The wearer pushes a thigh into a suction socket, and this plug closes the valve through which the air leaves. He unscrews it by hand to let air back in.

Take the seat's outer face as datum. The seat is 31 mm across. Its M20 × 1.5 thread runs from 3.5 to 14 mm below the face, and above the thread is a smooth 21 mm recess for a 17 × 2 O-ring. The plug also holds a silicone umbrella disc, 14 mm across and 1.6 mm high, which lets air out and none in. The disc's 3 mm stem has 3.3 mm between head and barb.

The plug may stand out by 12 mm and be 40 mm across, as trousers go over it. It meets sweat and soap and is turned several times a day. We need 1,500 a year.

A plug screwed in and out daily by wet fingers wants a thread that slides dry and does not corrode. Acetal does both and turns cleanly, and 1,500 a year do not call for a mould.

The knob is 34 mm across. Between the grooves in its rim it reaches 1.5 mm past the seat, so fingers can get behind its edge. It stands out 9 mm. Directly under it a groove with a 17.7 mm root takes the O-ring. To the 21 mm recess that leaves 1.65 mm, which squeezes the 2 mm cord by about 17%.

A 13 mm bore leads the air up to a web with three 2 mm vents round the stem hole. The web is 3.5 mm thick, 0.2 mm more than the stem's length, so the disc is always drawn onto its seat. The disc lies in a recess 16 mm wide and 2.5 mm deep, so cloth cannot lift or block its edge.

On a smooth rim soapy fingers would slip. A pinch of 30 N at a friction of 0.15 turns it with only 0.15 N m, and the O-ring's drag alone takes about 0.1 N m, which leaves little to loosen a tightened plug. So the rim has twelve grooves along its height, 3 mm wide and 1.2 mm deep, milled after turning. If finger and thumb each push on their edges with 5 N, that adds about 0.16 N m. The grooves run out through the knob's underside, so soap rinses out of them.

The part in build123d (millimetres):

```python
"""Air valve plug. z points out of the socket, and the seat's outer face lies at z = 10."""

import math
from build123d import *

ON_BASE = (Align.CENTER, Align.CENTER, Align.MIN)


def polar(r, angle):
    return r * math.cos(math.radians(angle)), r * math.sin(math.radians(angle))


AIR_SEAT_H = 10
AIR_THREAD = 20
AIR_KNOB_D, AIR_KNOB_TOP, AIR_WEB = 34, 19, (13, 16.5)
AIR_PLUG_OUT = [(AIR_THREAD / 2 - 1, -2), (AIR_THREAD / 2, -1), (AIR_THREAD / 2, AIR_SEAT_H), (AIR_KNOB_D / 2 - 1, AIR_SEAT_H), (AIR_KNOB_D / 2, AIR_SEAT_H + 1),
                (AIR_KNOB_D / 2, AIR_KNOB_TOP - 2), (AIR_KNOB_D / 2 - 2, AIR_KNOB_TOP)]
AIR_PLUG_GROOVE = (17.7, AIR_SEAT_H - 3, 3)
AIR_BORE, AIR_RECESS, AIR_STEM, AIR_VENT_D, AIR_VENT_R = 13, 16, 3, 2, 4.5
AIR_GRIPS, AIR_GRIP_WIDTH, AIR_GRIP_DEPTH = 12, 3, 1.2  # grooves along the knob's rim, for soapy fingers


def outline(points, plane=Plane.XY):
    """A closed outline; a third figure rounds that corner."""
    with BuildSketch(plane) as sketch:
        with BuildLine():
            Polyline(*[p[:2] for p in points], close=True)
        make_face()
        for p in points:
            if len(p) > 2:
                fillet(sketch.vertices().sort_by_distance((p[0], p[1], 0))[0], p[2])
    face = sketch.sketch.face()
    return face if face.normal_at().dot(plane.z_dir) > 0 else -face


def turn(outside, inside=0):
    """Revolves (radius, z) outlines about z; the inside is an outline or a bore's diameter."""
    if not isinstance(inside, list):
        inside = [(inside / 2, outside[0][1]), (inside / 2, outside[-1][1])]
    revolve(outline(outside + inside[::-1], Plane.XZ), Axis.Z)


def disc(d, z0, z1, at=(0, 0), mode=Mode.ADD):
    with Locations((*at, z0)):
        Cylinder(d / 2, z1 - z0, align=ON_BASE, mode=mode)


def groove(root, z, width, *blend):
    revolve(outline([(root / 2, z, *blend), (40, z), (40, z + width), (root / 2, z + width, *blend)], Plane.XZ), Axis.Z, mode=Mode.SUBTRACT)


with BuildPart() as plug:
    turn(AIR_PLUG_OUT, AIR_STEM)
    groove(*AIR_PLUG_GROOVE)
    disc(AIR_BORE, AIR_PLUG_OUT[0][1], AIR_WEB[0], mode=Mode.SUBTRACT)
    disc(AIR_RECESS, AIR_WEB[1], AIR_KNOB_TOP, mode=Mode.SUBTRACT)
    for k in range(3):
        disc(AIR_VENT_D, *AIR_WEB, polar(AIR_VENT_R, 120 * k), Mode.SUBTRACT)
    with PolarLocations(AIR_KNOB_D / 2, AIR_GRIPS):
        Box(2 * AIR_GRIP_DEPTH, AIR_GRIP_WIDTH, AIR_KNOB_TOP, align=ON_BASE, mode=Mode.SUBTRACT)

result = plug.part
```
